Inside a food cutter's housing, a cam on the lid lever's post works a safety switch and a spring detent. One piece has to hold both, stiffen the 1.5 mm top round the post's bush, and stop the lever at both ends of its swing.

Datum: the post's axis at the top's inner face; y runs backwards. The bush has a 24 mm barrel. The cam is 6 mm thick, its middle 22.7 mm down, 31 mm in radius. Its lobe has a 6 mm tip radius about (33, 33) with the lever closed, and about (-33, 33) with it open, a quarter turn on. Switch and detent have M12 barrels on the x axis at the cam's middle height, one on each side.

Room: y from -33 to 60, and 39 mm down, where the motor begins. A hand on the grip gives 29 N m against each stop. Dry and warm. 2,000 a year.

The lobe's tip reaches 33 + 6 = 39 mm to either side, so two upright legs 78 mm apart stop the lever at both ends without another part. That makes the piece a U, laser cut from 304 and folded twice, and welded under the top.

At the stop, 29 N m on a 33 mm lever is about 880 N, which bends the leg 15 mm below its fold. Over some 40 mm of leg, 4 mm thick, that is 880 × 15 / 107 = 123 MPa. So 4 mm it is, and the same thickness backs the thin top round the bush, in a 24.3 mm hole.

It is 82 mm long, from y = -29 to 53, so the lobe lands 20 mm inside the legs' edge. The legs end 35.7 mm down, clear of the motor, with 8 mm corners. Each has a 12.3 mm hole at the cam's height; the barrels' own nuts then set switch and detent.

The model, in OpenSCAD:

```openscad
// Switch bracket. Welded under the housing's top, it carries the bush, and its legs stop the cam's lobe.

$fn = 96;
eps = 0.01;

SHEET = 1.5;
BASE_Z = 32;
BASE_H = 103;
DECK_Z = BASE_Z + BASE_H;
HOOD_H = 240;
BUSH_D = 24;
BUSH_FLANGE = 3;
BUSH_L = 24;
CAM_T = 6;
YOKE_T = 4;
YOKE_W = 78;
YOKE_FRONT = 29;
YOKE_L = 82;
POST_Z = DECK_Z + HOOD_H + BUSH_FLANGE;
STEM_L = BUSH_L + 0.2;
CAM_Z = POST_Z - STEM_L - CAM_T / 2;
YOKE_Z = DECK_Z + HOOD_H - SHEET;
YOKE_X = YOKE_W / 2 + YOKE_T;

low = CAM_Z - YOKE_Z - 13;

// The front view of a block, its two top corners rounded.
module block(width, z0, z1, radius) {
    hull() {
        for (side = [-1, 1])
            translate([side * (width / 2 - radius), z1 - radius])
                circle(r = radius);
        translate([-width / 2, z0])
            square([width, eps]);
    }
}

// The side view of the legs, their two bottom corners rounded; open above the top.
module leg_outline(radius) {
    hull() {
        for (y = [-YOKE_FRONT + radius, YOKE_L - YOKE_FRONT - radius])
            translate([y, low + radius])
                circle(r = radius);
        translate([-YOKE_FRONT, 0])
            square([YOKE_L, 1]);
    }
}

// a bent sheet; the inner radius is one thickness
module yoke() {
    intersection() {
        translate([0, YOKE_L - YOKE_FRONT + 1, 0])
            rotate([90, 0, 0])
                linear_extrude(height = YOKE_L + 2)
                    difference() {
                        block(2 * YOKE_X, low - 1, 0, 2 * YOKE_T);
                        block(YOKE_W, low - 2, -YOKE_T, YOKE_T);
                    }
        rotate([90, 0, 90])
            linear_extrude(height = 2 * YOKE_X + 2, center = true)
                leg_outline(8);
    }
}

module bush_bore() {
    translate([0, 0, -YOKE_T - eps])
        cylinder(d = BUSH_D + 0.3, h = YOKE_T + 2 * eps);
}

module leg_bores() {
    translate([0, 0, CAM_Z - YOKE_Z])
        rotate([0, 90, 0])
            cylinder(d = 12.3, h = 2 * YOKE_X + 2 * eps, center = true);
}

difference() {
    yoke();
    bush_bore();
    leg_bores();
}
```
